A walking robot's leg hangs from a hip that holds two micro servos in a row, and this is the member beneath them. Measure outward from the upright shaft of the first servo. That servo's case runs from -5.8 to 17 mm, and its lead comes out low at the -5.8 end and must stay free. A post 7 mm thick and 14 wide stands on this member from 17.25 to 24.25 mm, and a second post has its inner face at 47.55 mm, with a 2 mm deep rebate to receive this member's end. Each post has a 3 mm hole in the middle of its joint for a dowel 8 mm long, 5 mm deep in the first post and 3.5 mm in the second.

The posts bring in up to 0.13 N m from a stalled servo. When power is cut the walker drops onto this piece, which may take half of its 7 N weight. Eight are needed, for dry indoor use, and students must be able to remake one by hand.

A length of 14 x 7 mm spruce strip does this and can be remade with a saw, a chisel and a drill. It is 55.35 mm long: it starts flush with the first servo's case, so the lead drops free, and ends 2 mm inside the second post's rebate.

The first post stands in a housing 2 mm deep and 7.1 mm wide, which leaves 0.05 mm a side for glue. A 3 mm dowel hole in the housing goes 3.5 mm further down and leaves 1.5 mm of wood under it. Another, 5 mm deep, enters the outer end for the second post. The dowels hold both posts in place while the glue sets.

The housing is the weakest section, 5 mm high and 11 mm wide beside the dowel. There 0.13 N m gives 6 x 130/(11 x 5²) = 2.8 MPa, which is little for spruce along the grain.

The part in CadQuery (millimetres):

```python
"""Hip floor. x runs outward from its inner end, which lies 5.8 mm inward of the first servo's shaft; z = 0 is its underside."""

import cadquery as cq

CASE_LENGTH = 22.8
CASE_WIDTH = 11.6
CASE_NEAR = CASE_WIDTH / 2
CASE_FAR = CASE_LENGTH - CASE_NEAR
STRIP_THICK, STRIP_WIDTH, STRIP_EDGE = 7, 14, 0.5
SERVO_PLAY = 0.25
GLUE_PLAY = 0.05
HOUSING_DEPTH = 2
DOWEL_D = 3
DOWEL_SHALLOW = 3.5
DOWEL_DEEP = 5
POST_X = CASE_FAR + SERVO_PLAY
LIFT_X = POST_X + STRIP_THICK + SERVO_PLAY + CASE_FAR
END_POST_X = LIFT_X + CASE_NEAR + SERVO_PLAY
FLOOR_LENGTH = END_POST_X + HOUSING_DEPTH + CASE_NEAR
FROM_END = (False, True, False)


def strip(length):
    """A length of the hip strip along x, lying on its wide face."""
    return (
        cq.Workplane("XY")
        .box(length, STRIP_WIDTH, STRIP_THICK, centered=FROM_END)
        .edges("|X")
        .fillet(STRIP_EDGE)
    )


start = CASE_NEAR + POST_X - GLUE_PLAY
end = CASE_NEAR + POST_X + STRIP_THICK + GLUE_PLAY
seat_z = STRIP_THICK - HOUSING_DEPTH

housing = cq.Workplane("XY", origin=(start, 0, seat_z)).box(
    end - start, STRIP_WIDTH, HOUSING_DEPTH, centered=FROM_END
)
seat_hole = (
    cq.Workplane("XY", origin=((start + end) / 2, 0, seat_z))
    .circle(DOWEL_D / 2)
    .extrude(-DOWEL_SHALLOW)
)
end_hole = (
    cq.Workplane("YZ", origin=(FLOOR_LENGTH, 0, STRIP_THICK / 2))
    .circle(DOWEL_D / 2)
    .extrude(-DOWEL_DEEP)
)

result = strip(FLOOR_LENGTH).cut(housing).cut(seat_hole).cut(end_hole)
```
